- Shields the two hose roots of one teat cup from a knock on its exposed flank.
- The cup's shell is a 44 mm cylinder. Heights are from its bottom.
- Two nipples leave the shell on the same side, one above the other, at 16 mm (13 mm in diameter) and 43 mm (8 mm in diameter). Both point 30 degrees down.
- The lower nipple's hose is 18 mm in outside diameter.
- The nipples are fixed in the shell, and the guard is fitted afterwards from below.
- Load: about 30 N sideways, up to 65 mm from the cup's axis.
- No sharp edge may face the cow. Washed daily.
- One cup in each machine needs it: 20 a year.

The guard has to pass two fixed nipples on its way up. I make it a sleeve with a slot, 20 mm wide, that is open at the top and closed by a 3 mm band at the bottom. It slides up round the nipples, and the band keeps the ring whole. Glue holds it on the shell, in a bore of 44.2 mm.

The sleeve is 52 mm high, enough to take in the upper nipple. A fin, 3 mm thick, stands out on the exposed flank and reaches 67 mm outward from the cup's axis. Its inner face is 11 mm from the middle, 2 mm clear of the hose.

At its root the fin is 48 mm high, so 30 N at the tip gives about 19 MPa. Its outer corners are rounded by 4 mm, but that rounds only the outline: the edges along both faces of the fin and round the sleeve's outer rims would still turn square to the cow. So these are rounded by 1 mm, and the fin ends 2 mm short of both rims, which lets their rounding run on past it. The slot's outer edges, beside the hose roots, are broken by 0.5 mm with a file after printing. PA12 powder prints sleeve and fin together without supports and stands the washing.

The part in FreeCAD (millimetres):

```python
"""Hose guard."""

import FreeCAD as App
import Part
from FreeCAD import Vector

SHELL_D = 44

corners = [(0, 2), (44, 2), (70, 20), (24, 50), (0, 50)]
outline = Part.makePolygon([Vector(x, -11, z) for x, z in corners + corners[:1]])
fin = Part.Face(outline).extrude(Vector(0, -3, 0))
fin = fin.makeFillet(4, [e for e in fin.Edges if e.BoundBox.YLength > 2 and e.CenterOfMass.x > 1])
fin = fin.makeFillet(1, [e for e in fin.Edges if e.BoundBox.YLength < 1 and e.BoundBox.XMax > 1])  # the edges along both faces of the fin

sleeve = Part.makeCylinder(SHELL_D / 2 + 2.5, 52)
sleeve = sleeve.makeFillet(1, [e for e in sleeve.Edges if type(e.Curve) == Part.Circle])  # the sleeve, with rounded rims

guard = fin.fuse(sleeve).removeSplitter()
guard = guard.cut(Part.makeCylinder((SHELL_D + 0.2) / 2, 52))
guard = guard.cut(Part.makeBox(30, 20, 50, Vector(0, -10, 3)))  # the slot; its outer edges are broken with a file

result = guard.removeSplitter()
Part.show(result)
```
